Two servo drives, set tail to tail with parallel axes 54 mm apart, are to be joined into the first long link of a robotic digit. Datum is the lower axis: x along it, y to the back, z toward the upper axis. Both drives have their mounting face at x 6.2, and each has a metal lug 14 mm wide, 3 mm proud, 10.5 to 17.5 mm from its own axis with an M2.5 thread at 14 mm. A toe 1.6 mm proud follows to 23.4 mm, with an M2 screw coming through it at 21.4 mm, y 2.5 on the lower drive and -2.5 on the upper. Beyond 23.8 mm from each axis the drives are cut back to x 3.2. Neighbouring links swing 10 mm round both axes. One that is knocked back 6 degrees must meet a stop: its heel, at x 6.6 to 9.6 and y 3 to 9, then lands flat on a face 10.5 mm from its axis. The next digit may come to x 15. The worst load is an 8 N sideways knock 131.5 mm above the lower axis. Indoors; 50 a year.

An 8 N knock at the digit's end has to pass from one metal lug to the other through this piece. I make it a block of PA12, printed from powder, 20 mm deep and reaching from x 6.35 to 13. It starts and ends 10.5 mm from the axes, clear of the swinging links. Its flat ends lie flush with those of the metal lugs, and together they are the stops: a heel lands more than half on the lug and for the rest on the nylon beside and above it.

Each lug and toe sits in a channel milled after printing to 13.98 mm, a push fit on 14 that takes twist and fore-and-aft loads. A sideways knock pulls on the screws, about 90 N on one or the other (8 N x 108 mm / 9.4 mm). The M2.5 head is sunk to x 11.5, over 2.3 mm of nylon. The toe's M2 screw goes into a melted-in insert.

The weakest place is the section through the lower toe's insert, where the channel and the insert's hole leave a section modulus of about 80 mm³; 8 N at 110 mm gives 11 MPa, which PA12 bears. Between the two tails the block thickens to x 3.4 and fills the drives' cut-backs as a key.

CAD program (build123d, mm):

```python
"""Spine. Joins two drive modules tail to tail into a proximal link."""

from build123d import *

HALF_W = 13  # half a finger's width, rounded up so that a servo and its two bearings fit
HALF_T = 10  # half a finger's thickness, and the radius in which the neighbouring links swing
PROXIMAL_L = 54  # knuckle to middle joint
SWING_R = 10.5  # room that a neighbouring link needs round its axis; the ends of the spine lie here
FIT = 0.15  # play a side in printed pockets
GAP = 0.2  # play a side between printed pieces
LEAD_IN = 0.4
M25_CLEAR = 2.9
M25_HEAD_BORE = 5
M2_INSERT_D, M2_INSERT_L = 3, 3
SHALLOW_ROOM = 0.8
POD_FACE_X = 6.2
POD_TAIL = 26.9
KEY_X, KEY_L = 3.2, 3.1  # notch in the tail for the key of the spine
CARRIER_W, CARRIER_TAIL, CARRIER_R = 14, 23.4, 2.5
LUG_END, LUG_TOP_X, TOE_TOP_X = 17.5, 9.2, 7.8  # the lug, and the lower toe behind it
CHANNEL_W = CARRIER_W - 0.02  # a push fit on lug and toe
TOE_SCREW_Y, TOE_SCREW_Z = 2.5, 21.4
LUG_SCREW_Z, LUG_SEAT_X = 14, 11.5
PLINTH_RISE = 1.5


def across(x):
    """Sketch plane square to x: the sketch's axes are y and z."""
    return Plane.YZ.offset(x)


def facing(y):
    """Sketch plane square to y, looking to the front: the sketch's axes are x and z."""
    return Plane.XZ.offset(-y)


def along_x(y=0, z=0):
    """A plane whose normal runs along x through (y, z)."""
    return Plane((0, y, z), x_dir=(0, 1, 0), z_dir=(1, 0, 0))


def span(u0, u1, v0, v1):
    """A rectangle by its edges."""
    return Face(Wire.make_polygon([(u0, v0), (u1, v0), (u1, v1), (u0, v1)]))


def turned(steps, plane=Plane.XY):
    """A body of revolution about the plane's normal, through (diameter, height) corners."""
    corners = [(0, 0, steps[0][1]), *[(d / 2, 0, h) for d, h in steps], (0, 0, steps[-1][1])]
    return Solid.revolve(Face(Wire.make_polygon(corners)), 360, Axis.Z).moved(plane.location)


def rod(d, h0, h1, plane=Plane.XY):
    return turned([(d, h0), (d, h1)], plane)


def lug_outline(width, start, end):
    with BuildSketch() as outline:
        add(span(-width / 2, width / 2, start, end))
        fillet(outline.vertices().group_by(Axis.Y)[-1], CARRIER_R)
    return outline.sketch


CHANNEL_STEPS = ((LUG_TOP_X, LUG_END + LEAD_IN), (TOE_TOP_X, CARRIER_TAIL + LEAD_IN))  # floor and end, for lug and toe


def lug_channel():
    """Takes the lug and toe of a carrier, in the module's frame."""
    with BuildPart() as channel:
        for floor, end in CHANNEL_STEPS:
            with BuildSketch(across(POD_FACE_X)):
                add(lug_outline(CHANNEL_W, HALF_T, end))
            extrude(amount=floor - POD_FACE_X)
    return channel.part


def lug_screw_holes(seat=LUG_SEAT_X):
    """For the sunk screw that draws a lug into its channel, and for the insert behind the toe, in the module's frame."""
    return [turned([(M25_CLEAR, POD_FACE_X), (M25_CLEAR, seat), (M25_HEAD_BORE, seat), (M25_HEAD_BORE, HALF_W + PLINTH_RISE)],
                   along_x(z=LUG_SCREW_Z)),
            rod(M2_INSERT_D, TOE_TOP_X, TOE_TOP_X + M2_INSERT_L + SHALLOW_ROOM, along_x(TOE_SCREW_Y, TOE_SCREW_Z))]


REVERSED = Rot(180, 0, 0)  # the upper module, with its tail toward the lower axis

key = POD_TAIL - KEY_L + FIT
with BuildPart() as spine:
    with BuildSketch(facing(0)):
        add(span(POD_FACE_X + FIT, HALF_W, SWING_R, PROXIMAL_L - SWING_R))
        add(span(KEY_X + GAP, HALF_W, key, PROXIMAL_L - key))
    extrude(amount=HALF_T, both=True)
    with Locations(Pos(), Pos(0, 0, PROXIMAL_L) * REVERSED):
        add([lug_channel(), *lug_screw_holes()], mode=Mode.SUBTRACT)

result = spine.part
```
